A wiring harness in a robot tool plate ends in a small plug, and this is its body. It lets the harness be changed without soldering.

Take the axis of the contact block above as datum, seen from the top. Twenty posts, 1 mm thick and 5 mm long, point down from the block. They stand in staggered rows of 4, 5, 4, 5 and 2, starting at −y. The pitch is 3.55 mm and the rows are 3.05 mm apart. The last row has room for four, but its two places at +x are empty.

Each post enters a bought crimp contact with a barbed 2 mm body, 7.5 mm long under a 2.3 mm rim, pressed in from below. The plug must go on one way only. It travels through a 32 mm side passage, then up a 24 mm round well. Lines carry 3 A at 24 V, at up to 60 °C. We build 400 a year.

The well sets the outside. A disc of 22 mm leaves 1 mm all round in 24 mm, and still 1.9 mm of plastic outside the outermost holes. It is 8 mm thick, so the 7.5 mm contacts end 0.5 mm below the mating face and cannot hold the plug off the block.

Twenty reamed 2 mm holes run straight through, and the contacts' barbs grip in them. The two empty places get no holes. If the plug is turned half round, two posts meet solid plastic and it will not go on, so no separate key is needed.

PPSU insulates and keeps its grip on the barbs at 60 °C. The body is turned from rod, then drilled and reamed from the back, where the contacts enter. Chamfers of 0.4 mm on both rims help it from the side passage into the well.

The part in build123d (millimetres):

```python
"""Plug body. z = 0 is the back, where the wires leave."""

from build123d import *

LEAD_IN = 0.4
CONTACT_ROWS, CONTACT_PITCH, CONTACT_ROW_PITCH, SIGNALS = (4, 5, 4, 5, 4), 3.55, 3.05, 20
SOCKET_HOLE_D = 2
PLUG_D = 22
PLUG_L = 8
UP = (Align.CENTER, Align.CENTER, Align.MIN)


def staggered(rows, pitch, row_pitch):
    """A centred field of places, row by row from the lowest."""
    return [((k - (count - 1) / 2) * pitch, (row - (len(rows) - 1) / 2) * row_pitch)
            for row, count in enumerate(rows) for k in range(count)]


CONTACT_PLACES = staggered(CONTACT_ROWS, CONTACT_PITCH, CONTACT_ROW_PITCH)

with BuildPart() as plug:
    Cylinder(PLUG_D / 2, PLUG_L, align=UP)
    chamfer(plug.edges().filter_by(GeomType.CIRCLE), LEAD_IN)
    with Locations(*CONTACT_PLACES[:SIGNALS]):
        Hole(SOCKET_HOLE_D / 2)

result = plug.part
```
